Users of a wire stripper set how hard it bites by loading a small spring with their fingers, without a tool. The spring is 3 mm across, 11.6 mm long when free, and gives 4 N/mm. It stands on a ball, 12.6 mm below the top face of a hardened steel block, in a bore whose upper 6 mm is tapped M4×0.7; the first 0.8 mm is opened out to 4.2 mm. The normal setting is about 11 N. It must go up by about 3 N and down by about 6 N, and the adjuster must come right out so that the bore can be cleaned and greased. A second block, level with the first, begins 3.25 mm from the axis. The tool is used in workshops from −10 to 50 °C, and needs one adjuster, 200,000 a year.

Fingers must turn it, so the screw has a knurled knob, 6.6 mm across and 4 mm high, with 30 notches. The knob stays above the top face, so it may reach just over the neighbouring block.

At the normal setting the tip is 3.8 mm below the face, which shortens the spring to 8.8 mm: (11.6 − 8.8) × 4 = 11 N. The shank is 4.5 mm long, so 0.7 mm is left under the knob. That is one turn, worth 2.8 N more, and two turns out take off 5.6 N. The spring's thrust loads the thread and keeps the setting.

The screw is cold-headed from C10C, and thread and knurl are rolled. The thread can't be rolled right up to the head, so the last 0.7 mm is plain and runs into the block's relief. Nickel plating protects it from rust.

The part in CadQuery (millimetres):

```python
"""Tension screw. z = 0 is the knob's underside, 0.7 mm above the block's top face at the normal setting."""

import cadquery as cq

KNOB_D = 6.6
KNOB_H = 4
KNURLS = 30
KNURL_DEPTH = 0.2
TENSION_D = 4
TENSION_L = 4.5

r, knob = TENSION_D / 2, KNOB_D / 2

part = (
    cq.Workplane("XZ")
    .moveTo(0, KNOB_H)
    .lineTo(knob - 0.4, KNOB_H)
    .tangentArcPoint((knob, KNOB_H - 0.4), relative=False)
    .lineTo(knob, 0.2)
    .tangentArcPoint((knob - 0.2, 0), relative=False)
    .lineTo(r, 0)
    .lineTo(r, 0.4 - TENSION_L)
    .lineTo(r - 0.4, -TENSION_L)
    .lineTo(0, -TENSION_L)
    .close()
    .revolve(360, (0, 0, 0), (0, 1, 0))
)

knurls = (
    cq.Workplane("XY")
    .polarArray(knob, 0, 360, KNURLS)
    .polygon(4, 2 * KNURL_DEPTH)
    .extrude(KNOB_H)
)

result = part.cut(knurls)
```
